A push slide locks the lid of a pool cleaner, and this part guides it on a flat shelf 68 mm wide. Datum is the line between two pilot holes for 2.9 mm screws in the shelf, 53 mm apart. The slide is 30 mm wide and 14 mm high; at its inner end, ears 37 mm across reach from 0 to 3 mm outward of the line. It must stop there and, pushed in, 6 mm further inward. A 7 mm spring lies on the shelf, from a seat in the slide 8 mm outward to a rest that this part gives 14 mm inward; it pushes with up to 6 N. If the machine is turned over full, the lid lifts the slide with 20 N. The slide's outer end must stay free beyond 17 mm, where the lid's wall begins. 30,000 a year, used wet.

The shelf already forms the floor of the guide, so the case is only a hood over the slide, open below. It needs no slides in its mould and is parted at its foot. ABS is stiff enough for 20 N.

Inside, it leaves 0.3 mm beside and above the slide. The wider part of the room, for the ears, ends in shoulders on both sides: the outer pair stops the slide when it is out, the inner pair after 6 mm. No separate stop is needed.

A slot 8 mm wide runs on inward for the spring and ends in the wall that it pushes against. A rib under the slot's roof comes down to 0.6 mm above the spring, so it cannot buckle upward.

Walls and roof are 2 mm thick. The hood ends 15 mm outward of the screws, and a 2.5 mm foot with two holes reaches out to them.

The part in CadQuery (millimetres):

```python
"""Release case: the hood over the slide, which is called the release here.

The line between the screws lies at y = 146 and the shelf's face at z = 126; +y points outward and +z up from the shelf.
"""

import math
import cadquery as cq

SIDES = (1, -1)
DRAFT = 1
SMALL = (2.9, 2.3, 3.2, 6.2)
EAR = 2.5  # thickness under a screw's head
RELEASE_X, RELEASE_Y, RELEASE_Z, RELEASE_TRAVEL = 15, (146, 171.5), (126, 140), 6
SPRING_D, SPRING_Y = 7, (132, 154)
CASE_SCREWS = [(s * 26.5, 146) for s in SIDES]


def slope(degrees):
    return math.tan(math.radians(degrees))


def both_sides(corners):
    """Corners that run outward from the middle, continued to the other side."""
    return [(-x, y) for x, y in corners[::-1] if x] + corners


def spring_rib(y0, y1, top):
    """Keeps the spring down in its slot."""
    bottom = RELEASE_Z[0] + SPRING_D + 0.6
    narrowing = 2 * (top - bottom) * slope(DRAFT)
    return (
        cq.Workplane("XY", origin=(0, (y0 + y1) / 2, bottom))
        .rect(1.6 - narrowing, y1 - y0 - narrowing)
        .workplane(offset=top - bottom)
        .rect(1.6, y1 - y0)
        .loft(ruled=True)
    )


def case_plan(inset=0):
    """The room in which the release slides; its ears stop on the two shoulders."""
    slot = SPRING_D / 2 + 0.5 - inset
    ears = RELEASE_X + 3.9 - inset
    sides = RELEASE_X + 0.3 - inset
    stop = RELEASE_Y[0] - RELEASE_TRAVEL + inset
    shoulder = RELEASE_Y[0] + 3 - inset
    half = [(slot, SPRING_Y[0] + inset), (slot, stop), (ears, stop), (ears, shoulder), (sides, shoulder), (sides, 170 - inset)]
    return both_sides(half)


def case_block(height, draft, inset=0):
    """The case's plan, raised from the shelf and narrowed by its draft."""
    return (
        cq.Workplane("XY", origin=(0, 0, RELEASE_Z[0]))
        .polyline(case_plan(inset))
        .close()
        .workplane(offset=height)
        .polyline(case_plan(inset + height * slope(draft)))
        .close()
        .loft(ruled=True)
    )


def case_mouth():
    height = RELEASE_Z[1] + 4 - RELEASE_Z[0]
    widening = 2 * height * slope(DRAFT)
    return (
        cq.Workplane("XY", origin=(0, 170.5, RELEASE_Z[0]))
        .rect(60, 19)
        .workplane(offset=height)
        .rect(60 + widening, 19 + widening)
        .loft(ruled=True)
    )


z0, z1 = RELEASE_Z[0], RELEASE_Z[1] + 0.3

ears = (
    cq.Workplane("XY", origin=(0, CASE_SCREWS[0][1], z0))
    .placeSketch(cq.Sketch().rect(2 * CASE_SCREWS[0][0] + 9, 9).vertices().fillet(2))
    .extrude(EAR, taper=DRAFT)
)
screw_holes = (
    cq.Workplane("XY", origin=(0, 0, z0))
    .pushPoints(CASE_SCREWS)
    .circle(SMALL[2] / 2)
    .extrude(EAR)
)

result = (
    case_block(z1 + 2 - z0, DRAFT, inset=-2)
    .union(ears)
    .cut(case_block(z1 - z0, 0.5))
    .cut(case_mouth())
    .cut(screw_holes)
    .union(spring_rib(SPRING_Y[0] - 0.5, RELEASE_Y[0] - RELEASE_TRAVEL - 0.5, z1 + 0.5))
)
```
